This is the heart of a robot's moving plate, 60 a year. Two side pieces slide past it along x in opposite directions, and their racks turn the tool's pinion inside it. Its middle is the datum, z up.

Four guides of 8 mm run along x at y = ±24, z = ±18. On each ride two ball bushes, 16 x 25, which this part holds; the guides' places vary by some 0.02. The side pieces are 14 thick, centred on z = 0, with rack tips at y = ±11. Their stops stand at x = ±65.5 and must allow 37.7 of travel each way. The pinion is 26 across. Its spindle runs in a 30 x 17 x 7 bearing, whose lower face is at z = -35, and in an upper one that sits in a cap with a 28 mm spigot and four M3 screws on a circle of 35. Loads reach 1.1 kN on a bush and 1.0 kN on the lower bearing. It flies at 15 g, so make it light.

The parts passing through leave an H: an upper and a lower limb for the bushes, with a web between them. The slots between the limbs are 16 high, 1 mm more than the side piece above and below. The web is 20 wide, so its flat sides clear the rack tips by 1 mm. Its 3 mm corner fillets come closer: the racks reach up to z = 7, and their upper edges pass the fillets by only 0.17 mm. That is too thin for moving parts under load, so these fillets must be cut to 2 mm before the part is made, which leaves 0.59 mm.

I mill it from 7075-T6, because only about 2 mm of metal is left round the bushes. It is 52 long: two bushes of 25, a 1 mm lip at one end and as much room at the other. That allows 39.5 mm of travel. The seats are 16.1, so each bush can float on its guide until it is bonded, and a 1.5 mm hole over each one feeds the adhesive. All four are bored in one set-up to keep them parallel.

A 28 mm bore from above takes the pinion and the cap's spigot. The lower bearing is pressed into a 36 mm boss from below. Beyond 19 mm from the middle, the metal between the bush bores is cut away.

CAD program (FreeCAD, mm):

```python
"""Centre piece. An H with bushes in each limb; the racks run through its two slots to the pinion, and the lower bearing is pressed into its boss from below."""

import math
import FreeCAD as App
import Part
from FreeCAD import Vector

GUIDE_Y = 24
GUIDE_Z = 18
BUSH_D, BUSH_L, BUSH_LIP, BUSH_LIP_D, BUSH_WALL = 16, 25, 1, 12, 2  # two preloaded ball bushes on each guide, with up to 1.1 kN on a bush
BUSH_BOND, BUSH_FEED = 0.05, 1.5  # the bond on each side takes up the errors of the bores and the guides' seats; a hole over each bush feeds it
BUSH_SEAT = BUSH_D + 2 * BUSH_BOND
CENTRE_L, CENTRE_H, CENTRE_LIMB = 2 * (BUSH_L + BUSH_LIP), 2 * (GUIDE_Z + BUSH_WALL) + BUSH_D, BUSH_D + 2 * BUSH_WALL
CENTRE_MID_L, CENTRE_MID_W, CENTRE_WAIST, CENTRE_CORNER = 38, 26, 20, 3  # between the side pieces
CAVITY = 28  # round the pinion
LOW_D = 30
LOW_W = 7
LOW_Z = -35
SEAT_PRESS, LOW_BOSS = 0.01, 36  # the lower bearing's seat is M7
CAP_PCD = 35
LEAD = 0.5  # lead-in chamfer
PITCH = {3: 0.5, 4: 0.7, 5: 0.8, 6: 1, 8: 1.25, 10: 1.5, 16: 2}
TAP_DRILL = {3: 2.5, 4: 3.3, 5: 4.2, 6: 5, 8: 6.8, 10: 8.5, 16: 14}
UP = Vector(0, 0, 1)


def bore(at, way, d, depth):
    """A hole with its mouth at a point of a face that looks this way."""
    return Part.makeCylinder(d / 2, depth, at, way * -1)


def lead_in(at, way, d, size=LEAD):
    return Part.makeCone(d / 2 + size, d / 2, size, at, way * -1)


def tapped(at, way, d, depth):
    """A blind thread, drilled three pitches deeper."""
    return [bore(at, way, d, depth), bore(at, way, TAP_DRILL[d], depth + 3 * PITCH[d])]


def circle_of(pcd, count, start=0.0):
    return [(pcd / 2 * math.cos(a), pcd / 2 * math.sin(a)) for a in (math.radians(start + 360 * k / count) for k in range(count))]


def corners(size):
    return [(sx * size[0] / 2, sy * size[1] / 2) for sx in (-1, 1) for sy in (-1, 1)]


BUSHES, FEED_HOLES = corners((2 * GUIDE_Y, 2 * GUIDE_Z)), corners((BUSH_L, 2 * GUIDE_Y))
CAP_HOLES = circle_of(CAP_PCD, 4, 45)
CAP_THREAD = 8
LOW_SEAT = LOW_D - SEAT_PRESS
CENTRE_LOW = LOW_Z - LEAD

# the H
centre = Part.makeBox(CENTRE_L, CENTRE_WAIST, 2 * GUIDE_Z, Vector(-CENTRE_L / 2, -CENTRE_WAIST / 2, -GUIDE_Z))
limb_w = 2 * GUIDE_Y + CENTRE_LIMB
for z in (GUIDE_Z, -GUIDE_Z):
    limb = Part.makeBox(CENTRE_L, limb_w, CENTRE_LIMB, Vector(-CENTRE_L / 2, -limb_w / 2, z - CENTRE_LIMB / 2))
    limb = limb.makeFillet(CENTRE_LIMB / 2 - 1, [e for e in limb.Edges if e.BoundBox.XLength > 1])
    centre = centre.fuse(limb)
centre = centre.removeSplitter()
inner = [
    e for e in centre.Edges
    if abs(abs(e.CenterOfMass.y) - CENTRE_WAIST / 2) < 0.01
    and abs(abs(e.CenterOfMass.z) - (GUIDE_Z - CENTRE_LIMB / 2)) < 0.01
]
centre = centre.makeFillet(CENTRE_CORNER, inner)

# the slots
for x in (CENTRE_MID_L / 2, -CENTRE_MID_L / 2 - CENTRE_L):
    centre = centre.cut(Part.makeBox(CENTRE_L, CENTRE_MID_W, CENTRE_H, Vector(x, -CENTRE_MID_W / 2, -CENTRE_H / 2)))

# the lower bearing's boss
boss = Part.makeCylinder(LOW_BOSS / 2, -CENTRE_LOW - CENTRE_H / 2, Vector(0, 0, CENTRE_LOW))
centre = centre.fuse(boss).removeSplitter()

holes = []
for y, z in BUSHES:
    at, way = Vector(CENTRE_L / 2, y, z), Vector(1, 0, 0)
    holes.append(bore(at, way, BUSH_SEAT, CENTRE_L - BUSH_LIP))
    holes.append(bore(at, way, BUSH_LIP_D, CENTRE_L))
    holes.append(lead_in(at, way, BUSH_SEAT, 0.3))
for x, y in FEED_HOLES:
    for s in (-1, 1):
        holes.append(bore(Vector(x, y, s * CENTRE_H / 2), UP * s, BUSH_FEED, 2 * BUSH_WALL))

top = Vector(0, 0, CENTRE_H / 2)
holes.append(bore(top, UP, CAVITY, CENTRE_H))
holes.append(lead_in(top, UP, CAVITY, 0.3))
for x, y in CAP_HOLES:
    holes += tapped(top + Vector(x, y, 0), UP, 3, CAP_THREAD)

low = Vector(0, 0, CENTRE_LOW)
holes.append(bore(low, UP * -1, LOW_SEAT, LOW_W + LEAD))
holes.append(lead_in(low, UP * -1, LOW_SEAT))

for hole in holes:
    centre = centre.cut(hole)

result = centre.removeSplitter()
Part.show(result)
```
